In a powered prosthetic knee, a crosshead slides 42 mm up and down between two frame walls, and a pad on each end must take half of the connecting rod's 2 kN side thrust, which acts at the wrist pin. Taking that pin's axis as datum, the crosshead's end face spans 10.2 to 18.2 mm below it and carries two 4 mm dowels, 13 mm apart and 14.2 mm below the pin, standing 2.5 mm proud; the wall is 3.2 mm from that face, and hardened steel tracks 20.2 mm apart stand 3 mm out from the wall. A bearing boss comes within 4.4 mm above the pin at the top of the stroke; the slide is greased but open to damp air, and 300 pads are needed a year.

The pad rubs on hardened steel under load, so it is phosphor bronze, milled as a small plate. It is 20 mm wide, which leaves 0.2 mm of play in the track, and 3 mm thick, which leaves 0.2 mm to the wall.

Height matters most. A pad only as high as the crosshead's end would lie wholly below the wrist pin, and the thrust would tip the slide. This one runs from the crosshead's underside to 4 mm above the pin, 22.2 mm in all, so the force falls within its length. It still clears the boss by 0.4 mm.

Spread over a whole edge, about 21 × 2.8 mm, the load would be 1,000 / 59 = 17 MPa. But it acts only 3.5 mm below the edge's upper end, so just 3 × 3.5 = 10.5 mm of the edge bears: 1,000 / (10.5 × 2.8) = 34 MPa on average, and twice that, 68 MPa, at the top. That is high for greased bronze, so wear there is to be tested. Two through holes, 0.03 mm over the dowels, locate it, and retaining compound fills that play.

The part in build123d (millimetres):

```python
"""Slipper. Runs greased between the tracks, and reaches past the wrist pin, so that the rod's side thrust of 2 kN doesn't tip the slide.

Its origin is on the wrist pin's axis, with y up the stroke; the face at z = 0 meets the crosshead.
"""

from build123d import *

SLIP = 0.03
LEAD_IN = 0.3
DOWEL_D = 4
CROSS_DROP = 10.2
CROSS_T = 8
CROSS_W = 20
SLIPPER_T = 3
SLIPPER_TOP = 4
SLIPPER_DOWELS = 13
SLIPPER_HOLES = [(side * SLIPPER_DOWELS / 2, -CROSS_DROP - CROSS_T / 2) for side in (-1, 1)]
HIGH = (Align.CENTER, Align.CENTER, Align.MAX)


def seat(diameter, depth):
    """A reamed or bored seat with its lead-in below z = 0."""
    with BuildPart(mode=Mode.PRIVATE) as hole:
        Cylinder(diameter / 2, depth, align=HIGH)
        Cone(diameter / 2, diameter / 2 + LEAD_IN, LEAD_IN, align=HIGH)
    return hole.part


def cut(tool, places):
    with Locations(*places):
        add(tool, mode=Mode.SUBTRACT)


with BuildPart() as slipper:
    with BuildSketch():
        with Locations((0, SLIPPER_TOP)):
            RectangleRounded(CROSS_W, SLIPPER_TOP + CROSS_DROP + CROSS_T, 0.5, align=(Align.CENTER, Align.MAX))
    extrude(amount=-SLIPPER_T)
    cut(seat(DOWEL_D + SLIP, SLIPPER_T), SLIPPER_HOLES)  # retaining compound fills the play

result = slipper.part
```
